- The sliding cylinder of a mini bike pump, which is also the handle that the rider pushes and pulls.
- Datum: the end face at the end cap.
- End cap: screws in with an M20 x 0.75 spigot 7.2 mm long. Its O-ring lies at 0.6 to 2.6 mm and needs a 20.4 mm bore.
- Piston: 18.9 mm across, with an O-ring 20 mm outside that must stay lightly pressed on the bore. Its rear face travels from 14 to 154 mm.
- Guide bush, acetal: closes the other end at 159 mm and reaches 5 mm inside. It must neither pull out nor turn, and is never removed.
- A grip with a 22.5 mm bore surrounds the closed barrel.
- 5.5 bar inside, 200 N along the axis; rain and salt.
- The pump must be light and cheap: 100,000 a year.

Light weight, salt and cheap volume point to drawn 6061-T6 tube, anodised black. At 22 x 1.4 mm it clears the grip by 0.25 mm a side, and its 19.2 mm bore presses the piston's ring in by 0.8 mm on diameter. The bore is used as drawn, which saves honing.

Pressure hardly loads the wall. The weakest ring behind the lead-in is the cap's seal seat, where 0.8 mm remains: 0.55 × 20.4 / (2 × 0.8) = 7 MPa. That leaves room for the fine thread, cut straight into the tube. A lead-in opens to 21.2 mm so the cap's ring is not nicked.

At the other end, eight jaws close the mouth onto the bush. The flats slope over 3.8 mm to a depth of 0.8 mm, so they hold against both pull and turning without a second thread. Before crimping, a 1 mm lead-in there lets the piston's ring enter.

The part in FreeCAD (millimetres):

```python
"""Barrel."""

import math

import FreeCAD as App
import Part
from FreeCAD import Vector

THREAD_PAST = 0.5
BARREL_D = 22
BARREL_L, BORE, BARREL_THREAD = 159, 19.2, 20
CRIMP_L, CRIMP_SLOPE, CRIMP_DEPTH, RING_LEAD = 0.5, 3.8, 0.8, 1
CAP_SPIGOT = 7.2
CAP_SEAT = 20.4
CAP_LAND = 0.6
CAP_GROOVE = 2
CAP_LEAD = 0.9
CAP_THREAD_X = CAP_LAND + CAP_GROOVE


def turned(*outline):
    """Revolves an outline of (place, diameter) points about the X axis."""
    points = [Vector(x, d / 2, 0) for x, d in outline]
    face = Part.Face(Part.makePolygon(points + points[:1]))
    return face.revolve(Vector(0, 0, 0), Vector(1, 0, 0), 360)


def octagon(x, flats):
    """An octagon across the X axis, with flats square to Y and Z."""
    r = flats / 2 / math.cos(math.radians(22.5))
    angles = [math.radians(22.5 + 45 * i) for i in range(8)]
    points = [Vector(x, r * math.cos(a), r * math.sin(a)) for a in angles]
    return Part.makePolygon(points + points[:1])


def crimped(d):
    """A round of diameter d that eight jaws have closed in at the barrel's mouth."""
    sections = [
        octagon(x, flats)
        for x, flats in ((-BARREL_L, d + 0.1), (-CRIMP_L - CRIMP_SLOPE, d + 0.1), (-CRIMP_L, d - 2 * CRIMP_DEPTH), (0, d - 2 * CRIMP_DEPTH))
    ]
    form = Part.makeLoft(sections, True, True)
    return form.common(Part.makeCylinder(d / 2, BARREL_L, Vector(-BARREL_L, 0, 0), Vector(1, 0, 0)))


crimp = True

if crimp:  # onto the guide bush
    barrel = crimped(BARREL_D).cut(crimped(BORE)).translated(Vector(BARREL_L, 0, 0))
else:  # until then it has a lead-in for the piston ring
    barrel = turned((0, BORE), (0, BARREL_D), (BARREL_L, BARREL_D), (BARREL_L, BORE + RING_LEAD), (BARREL_L - RING_LEAD, BORE))

# Lead-in, seal seat and thread for the cap
barrel = barrel.cut(
    turned((0, 0), (0, CAP_SEAT + 0.8), (CAP_LEAD, CAP_SEAT), (CAP_THREAD_X, CAP_SEAT), (CAP_THREAD_X + 0.3, BARREL_THREAD),
           (CAP_SPIGOT + THREAD_PAST, BARREL_THREAD), (CAP_SPIGOT + THREAD_PAST, 0))
)

result = barrel
Part.show(result)
```
